- The part is the rigid core of a rubber joint in a car's suspension link. Rubber is bonded to its outside.
- An M10 bolt passes through it and clamps it by its ends between two bracket faces 38 mm apart. Preload is 35 to 45 kN.
- It must not turn or slip on the brackets under 2.8 kN across the bolt.
- An outer sleeve surrounds it, on the same axis. Its bore narrows from 26.4 mm at the ends to 26.2 mm in the middle; the link's body, moulded round the outer sleeve afterwards, closes the middle by another 0.2 mm a side. The rubber between them needs at least 3 mm all round.
- It sees road salt and -40 to 80 °C.
- Mass: 30 g at most.
- 1,200,000 are needed a year.

The bolt's preload sizes this part, more than the road load does. A 20 mm outside diameter leaves the rubber 3.1 mm at the narrowest as cured, but only 2.9 mm once it is pressed, which misses the 3 mm. With a 10.2 mm bore and 0.2 mm chamfers, each end has 213 mm², so 45 kN presses it with 211 MPa. Aluminium 6061-T6 yields at about 240 MPa or more and bears that. For the rubber's sake the outside diameter must come down to 19.6 mm: the pressed rubber then has 3.1 mm, and each end has 201 mm² and takes 224 MPa, which the alloy still bears. The sleeve weighs 24 g; in steel it would be 69 g.

Friction at the lowest preload holds 2 x 0.15 x 35 = 10.5 kN, well over 2.8 kN, so the ends need no teeth.

At 1.2 million a year I cold extrude it from both ends and pierce it, which wastes far less than drilling bar. Each punch goes less than two bores deep. The shape is a plain straight tube without undercuts. It is heat treated after forming, and the ends are faced because the brackets clamp on them.

CAD program (CadQuery, mm):

```python
"""Inner sleeve."""

import cadquery as cq

BORE = 10.2  # takes an M10 bolt
INNER_D, INNER_L = 20, 38  # a bolt preload of 35 to 45 kN presses the ends with 165 to 210 MPa
INNER_CHAMFER = 0.2

result = (
    cq.Workplane("XY")
    .circle(INNER_D / 2)  # straight under the rubber
    .circle(BORE / 2)
    .extrude(INNER_L / 2, both=True)
    .faces("<Z or >Z")
    .edges()
    .chamfer(INNER_CHAMFER)
)
```
